- Links two spur gears in the cheek of a robot's wrist without changing the overall ratio.
- Datum: the face of the fixed boss that holds the idler's pin.
- Neighbours: a driving gear with 30 teeth, 56 mm to one side, and a driven gear with 68 teeth, 94 mm to the other. Both have module 2 and 20° pressure angle, with teeth from 0 to 14 mm above the boss. The three axes lie in one plane.
- Their bores may each be 0.04 mm out of position, and no mesh may bind.
- Ball bearing 15 × 32 × 9 on the pin, from 2 to 11 mm; its inner ring is clamped, and the idler must stay on the outer one.
- Tooth force 770 N at each mesh; up to 3,000 rpm; grease.
- 1,500 a year.

With 56 and 94 mm between axes, module 2 leaves 26 teeth for the idler. Both meshes push it the same way, so the bearing carries 2 × 770 = 1,540 N at peak.

The bearing sits inside the gear, which keeps its load close to the plane of the teeth. A lip with a 28 mm bore stops the outer ring on the boss side, and a circlip in a 33.7 mm groove holds it on the other. From groove to tooth root there are still 6.6 mm of metal. The body starts 0.5 mm above the boss, so it turns clear, and ends level with its neighbours' teeth at 14 mm.

The teeth are cut 0.12 mm thinner than the nominal thickness. With the neighbours' own allowance that gives 0.16 mm of play in a mesh, which takes up the bores' errors.

The idler is turned from 16MnCr5 bar, hobbed and case-hardened. Then its bearing seat and its tooth flanks are ground, the flanks to ISO 1328 grade 6, since hardening distorts them.

The model, in build123d:

```python
"""Bend idler."""

import math
from typing import NamedTuple
from build123d import *

LEAD_IN = 0.6
SEAL_CONE = 2.3, 5  # leads a shaft into a lip seal, DIN 3760: height and length
LEAST_BORE = 14  # smaller holes are only drilled
HERE = Location()


def up(height):
    return Pos(0, 0, height)


def polar(radius, angle):
    return radius * math.cos(math.radians(angle)), radius * math.sin(math.radians(angle))


def outline(corners):
    """A closed outline through corners (u, v) or (u, v, radius)."""
    ends = []
    for k, corner in enumerate(corners):
        before, here, after = (Vector(*corners[(k + i) % len(corners)][:2]) for i in (-1, 0, 1))
        if len(corner) < 3 or not corner[2]:
            ends.append([here])
            continue
        a, b = (before - here).normalized(), (after - here).normalized()
        half = math.acos(a.dot(b)) / 2
        reach = corner[2] / math.tan(half)
        ends.append([here + a * reach, here + (a + b).normalized() * (corner[2] / math.sin(half) - corner[2]), here + b * reach])
    return joined(ends)


def joined(ends):
    edges = []
    for here, after in zip(ends, ends[1:] + ends[:1]):
        if len(here) == 3:
            edges.append(Edge.make_three_point_arc(*here))
        if (after[0] - here[-1]).length > 1e-6:
            edges.append(Edge.make_line(here[-1], after[0]))
    return Wire(edges)


def oblong(u0, u1, v0, v1, radius=0):
    return outline([(u0, v0, radius), (u1, v0, radius), (u1, v1, radius), (u0, v1, radius)])


def slab(wire, z0, z1, at=HERE):
    return at * Solid.extrude(up(z0) * Face(wire), (0, 0, z1 - z0))


class Flat(NamedTuple):
    """An oblong face about each place, cleared to a height above it."""
    name: str
    places: list
    length: float
    width: float
    height: float
    corner: float = 0

    def shape(self):
        return slab(oblong(-self.length / 2, self.length / 2, -self.width / 2, self.width / 2, self.corner), 0, self.height)


def cut(features):
    """Takes machined features out of the part that is being built."""
    flats = [feature for feature in features if isinstance(feature, Flat)]
    for batch in (*([flat] for flat in flats), [feature for feature in features if feature not in flats]):
        add([place * feature.shape() for feature in batch for place in feature.places], mode=Mode.SUBTRACT)


class Turned(NamedTuple):
    """A turned piece along z from its start: steps (diameter, end) of the outside and of the bore. Grooves are (diameter, start, end)."""
    start: float
    outside: list
    inside: list = []
    grooves: list = []
    bore_grooves: list = []
    head: list = []  # corners (radius, z) ahead of the first step
    cones: list = []  # the edges (diameter, z) that go through a lip seal

    def contour(self, way):
        """Corners (radius, z) along the outside (way 1) or the bore (way -1), with each edge that stands out broken."""
        steps = self.outside if way > 0 else self.inside or [(0, self.outside[-1][1])]
        points = list(self.head) if way > 0 else []
        begin = points[-1][1] if points else self.start
        for k, (d, end) in enumerate(steps):
            for z, turn, other in ((begin, 1, k - 1), (end, -1, k + 1)):
                rise = way * (d - steps[other][0]) / 2 if 0 <= other < len(steps) else -1 if other < 0 and points else 9
                edge = min(LEAD_IN, rise / 3) if (way > 0 or d >= LEAST_BORE) and rise > 0 and (not 0 <= other < len(steps) or steps[other][0]) else 0
                high, long = SEAL_CONE if (d, z) in self.cones else (edge, edge)
                points += [(d / 2 - way * high, z), (d / 2, z + turn * long)][::turn] if edge else [(d / 2, z)]
            begin = end
        return points

    def under(self, teeth):
        """What is left of a spur gear's blank below its teeth."""
        return self._replace(outside=[(teeth.root_d - 0.5 if d == teeth.tip_d else d, end) for d, end in self.outside])

    def section(self):
        with BuildSketch(Plane.XZ) as half:
            add(Face(outline(self.contour(1) + self.contour(-1)[::-1])))
            for d, z0, z1 in self.grooves:
                add(Face(oblong(d / 2, d / 2 + 4, z0, z1)), mode=Mode.SUBTRACT)
            for d, z0, z1 in self.bore_grooves:
                add(Face(oblong(d / 2 - 4.5, d / 2, z0, z1)), mode=Mode.SUBTRACT)
        return half.sketch


PRESSURE_ANGLE = math.radians(20)
BACKLASH = 0.04  # in modules; half of it comes off a gear's teeth
IDLER_BACKLASH = 0.12


class Teeth(NamedTuple):
    module: float
    count: float
    backlash: float = BACKLASH

    @property
    def pitch_r(self):
        return self.module * self.count / 2

    @property
    def tip_d(self):
        return self.module * (self.count + 2)

    @property
    def root_d(self):
        return self.module * (self.count - 2.5)

    def flank(self, over=0):
        """Points (radius, degrees from the tooth's middle) from the root to the tip, or so far over it."""
        base, root, tip = self.pitch_r * math.cos(PRESSURE_ANGLE), self.root_d / 2, self.tip_d / 2 + over
        low = max(base, root)
        radii = [root] * (root < base) + [low + share * (tip - low) for share in (0, 0.1, 0.3, 0.65, 1)]
        thick = (math.pi - self.backlash) / (2 * self.count) + math.tan(PRESSURE_ANGLE) - PRESSURE_ANGLE
        return [(r, math.degrees(thick - math.tan(a) + a)) for r in radii for a in [math.acos(min(1, base / r))]]

    def arcs(self, angle, side, over=0):
        """One flank of the tooth at that angle, as it is passed anticlockwise."""
        points = [Vector(*polar(r, angle + side * a)) for r, a in self.flank(over)]
        curve = [points[-5:-2], points[-3:]] if self.count < 40 else [[points[-5], points[-3], points[-1]]]
        pieces = [points[:1]] * (len(points) - 5) + curve
        return pieces if side < 0 else [piece[::-1] for piece in pieces[::-1]]

    def ring(self, z0, z1):
        """A spur gear's teeth on a thin rim; one of them lies on +x."""
        teeth = joined([piece for k in range(self.count) for side in (-1, 1) for piece in self.arcs(360 * k / self.count, side)])
        return Solid.extrude(up(z0) * Face(teeth, [Wire.make_circle(self.root_d / 2 - 1)]), (0, 0, z1 - z0))

    def gap(self):
        """The outline of the gap between two teeth, about +x."""
        first, second = self.arcs(-180 / self.count, 1, 0.2), self.arcs(180 / self.count, -1, 0.2)
        return joined([*first, *second, [second[-1][-1] + Vector(self.module, 0)], [first[0][0] + Vector(self.module, 0)]])


CENTRE_BEARING = 80, 100, 10  # 6816
TRANSFER_FACE = 14
CROSS_SHAFT_D = 20
CIRCLIPS = {15: (1, 14.3, 3.6), 20: (1.2, 19, 4), 30: (1.5, 28.6, 5), 50: (2, 47, 6.9)}  # DIN 471: thickness, groove, lugs
BORE_CIRCLIPS = {32: (1.2, 33.7, 4.4), 52: (2, 55, 6.7), 55: (2, 58, 6.8), 80: (2.5, 83.5, 8.5)}  # DIN 472


def clip_groove(d, z, way=1, table=CIRCLIPS):
    """The groove of a circlip that bears on a face at z and lies to that side of it."""
    return table[d][1], *sorted((z, z + way * (table[d][0] + 0.1)))


class Key(NamedTuple):
    """A square parallel key, DIN 6885 A, and how deep its keyways are in the shaft and in the hub."""
    width: float
    hub: float
    length: float
    sunk: float


SHAFT_KEY, CROSS_KEY = Key(5, 2.3, 16, 3), Key(6, 2.8, 18, 3.5)


def key_for(d):
    return CROSS_KEY if d == CROSS_SHAFT_D else SHAFT_KEY


def hub_keyway(bore, z0, z1, key=None):
    key = key or key_for(bore)
    return slab(oblong(0, bore / 2 + key[1], -key[0] / 2, key[0] / 2), z0, z1)


BEARINGS = {"6002": (15, 32, 9), "6004": (20, 42, 12), "6006": (30, 55, 13), "6010": (50, 80, 16), "6304": (20, 52, 15),
            "6802": (15, 24, 5), "6806": (30, 42, 7), "6816": CENTRE_BEARING, "6901": (12, 24, 6)}
IDLER_TEETH = (Teeth(2, 26, IDLER_BACKLASH), Teeth(2, 36, IDLER_BACKLASH))


class Gear(NamedTuple):
    """A gear along z: its blank, its teeth, where a spur gear's run from and to, and its keyway: bore, from, to, (width, depth)."""
    blank: Turned
    teeth: object
    face: tuple = ()
    keyway: tuple = ()
    work: list = []


IDLER_BEARING = 2, 2 + BEARINGS["6002"][2]
BEND_IDLER, IDLER = (Gear(Turned(0.5, [(teeth.tip_d, TRANSFER_FACE)], [(28, IDLER_BEARING[0]), (BEARINGS["6002"][1], TRANSFER_FACE)], bore_grooves=[clip_groove(32, IDLER_BEARING[1], 1, BORE_CIRCLIPS)]),
                          teeth, (0.5, TRANSFER_FACE)) for teeth in IDLER_TEETH)
g = BEND_IDLER

with BuildPart() as part:
    if g.face:
        revolve(g.blank.under(g.teeth).section(), Axis.Z)
        add(g.teeth.ring(*g.face))
    else:
        revolve(g.blank.section(), Axis.Z)
        add(g.teeth.gaps(), mode=Mode.SUBTRACT)
    if g.keyway:
        add(hub_keyway(*g.keyway), mode=Mode.SUBTRACT)
    if g.work:
        cut(g.work)

result = part.part
```
